- A manifold on a bought vacuum ejector: one suction port in, two connections out.
- Datum: the port's centre on the ejector's flat face; x along the ejector.
- Port: 12 mm bore, with an O-ring of 14 x 1.5 mm in an 18 mm recess that this part must cover and press.
- Fixing threads in the ejector: two M3, 6.5 mm deep, 11.5 mm either side of the centre, square to x.
- Connections: a hose fitting toward +x and a vacuum switch toward -x, both with 6 mm long G1/8 studs that seal on a flat face.
- The switch stands 36 mm off its seat. A silencer's near side is 56 mm from the datum on that side.
- -85 kPa, clean indoor air.
- 20 a year, so no tooling.

The port, its seal and the bore are all round, so this is a lathe part: 32 mm bar in 6061-T6, 30 mm long, with the sealing face and a 12 mm bore made together. The bore matches the port and ends blind, just past the side connections.

The diameter follows from the screws. They stand 11.5 mm out with 6 mm counterbores, which leaves 1.5 mm of wall outside them, below the rim's chamfer. The counterbores are 5 mm deep, so M3 x 30 screws pass through 25 mm of metal and take 5 mm of the ejector's 6.5 mm thread.

Two milled flats, 29 mm apart, give the G1/8 connections a seat to seal on. They also bring the switch in: its end lies 14.5 + 36 = 50.5 mm out, 5.5 mm short of the silencer. The ports sit 21 mm above the face, threaded 7 mm deep for the 6 mm studs, with cores that break into the bore. They run square to the line of the screws, so no hole meets another by accident.

CAD program (build123d, mm):

```python
"""Vacuum head."""

from math import radians, tan
from typing import NamedTuple
from build123d import *

G18, G18_PITCH, G18_DRILL = 9.728, 0.907, 8.8  # ISO 228 G1/8
PITCH = {3: 0.5, 4: 0.7, 5: 0.8, 6: 1.0, G18: G18_PITCH}
CLEAR = {3: 3.4, 4: 4.5, 5: 5.5, 6: 6.6}
VACUUM_HEAD_D, VACUUM_HEAD_LENGTH, VACUUM_PORTS, VACUUM_FLATS = 32, 30, 21, 29
VACUUM_BORE = 12
VACUUM_SCREWS, VACUUM_SCREW_BORE, VACUUM_SCREW_SINK = (-11.5, 11.5), 6, 5
X = Vector(1, 0, 0)
Z = Vector(0, 0, 1)
CUT = Mode.SUBTRACT


class Drilled(NamedTuple):
    """A hole from a point on a face. kind: drill (pointed), flat, or ream or tap (over `length`)."""

    at: tuple
    along: Vector
    d: float
    depth: float
    kind: str = "drill"
    length: float = 0
    lead: float = 0
    pitch: float = 0
    point: float = 140

    @property
    def step(self):
        return self.pitch or PITCH[self.d]

    @property
    def pilot(self):
        if self.kind == "tap":
            return G18_DRILL if self.d == G18 else round(self.d - self.step, 2)
        return round(20 * (self.d - {"ream": 0.1 if self.d < 4 else 0.2}.get(self.kind, 0))) / 20


def tapped(at, along, d, length, depth=None, pitch=0, lead=0.0):
    return Drilled(at, along, d, depth or length, "tap", length, lead, pitch)


def outline(points, plane=Plane.XY):
    """A closed sketch through points (u, v), or (u, v, radius) where the corner is round."""
    with BuildSketch(plane) as sketch:
        with BuildLine():
            Polyline(*[p[:2] for p in points], close=True)
        make_face()
        for u, v, radius in (p for p in points if len(p) == 3):
            fillet(sketch.vertices().sort_by_distance((u, v, 0))[0], radius)
    return sketch.sketch


def turn(points, at=(0, 0, 0), along=Z, mode=Mode.ADD):
    """Revolves a half section (radius, height) about an axis."""
    seat = Plane(at, z_dir=along)
    revolve(outline(points, Plane(origin=at, x_dir=seat.x_dir, z_dir=-seat.y_dir)), Axis(at, along), mode=mode)


def drill(holes):
    for h in holes:
        r, core = h.d / 2, h.pilot / 2
        mouth = [(0, 0), (r + h.lead, 0), (r, h.lead)] if h.lead else [(0, 0), (r, 0)]
        wall = [(r, h.length), (core, h.length), (core, h.depth)] if 0 < h.length < h.depth else [(r, h.depth)]
        point = 0 if h.kind == "flat" or h.length == h.depth else core / tan(radians(h.point / 2))
        turn(mouth + wall + [(0, h.depth + point)], h.at, h.along, CUT)


VACUUM_HEAD_SHAPE = [(VACUUM_HEAD_D / 2, 0), (VACUUM_HEAD_D / 2, VACUUM_HEAD_LENGTH - 1), (VACUUM_HEAD_D / 2 - 1, VACUUM_HEAD_LENGTH)]
VACUUM_HEAD_BORE = Drilled((0, 0, 0), Z, VACUUM_BORE, VACUUM_PORTS + 4)
VACUUM_HEAD_HOLES = [
    *[tapped((sx * VACUUM_FLATS / 2, 0, VACUUM_PORTS), -sx * X, G18, 7, 11) for sx in (-1, 1)],  # G1/8
    *[Drilled((0, y, VACUUM_HEAD_LENGTH), -Z, VACUUM_SCREW_BORE, VACUUM_SCREW_SINK, "flat") for y in VACUUM_SCREWS],
    *[Drilled((0, y, VACUUM_HEAD_LENGTH), -Z, CLEAR[3], VACUUM_HEAD_LENGTH + 0.5) for y in VACUUM_SCREWS],
]

with BuildPart() as head:
    turn([(0, 0), *VACUUM_HEAD_SHAPE, (0, VACUUM_HEAD_LENGTH)])
    Box(VACUUM_FLATS, 2 * VACUUM_HEAD_D, 4 * VACUUM_HEAD_LENGTH, mode=Mode.INTERSECT)
    drill([VACUUM_HEAD_BORE, *VACUUM_HEAD_HOLES])

result = head.part
```
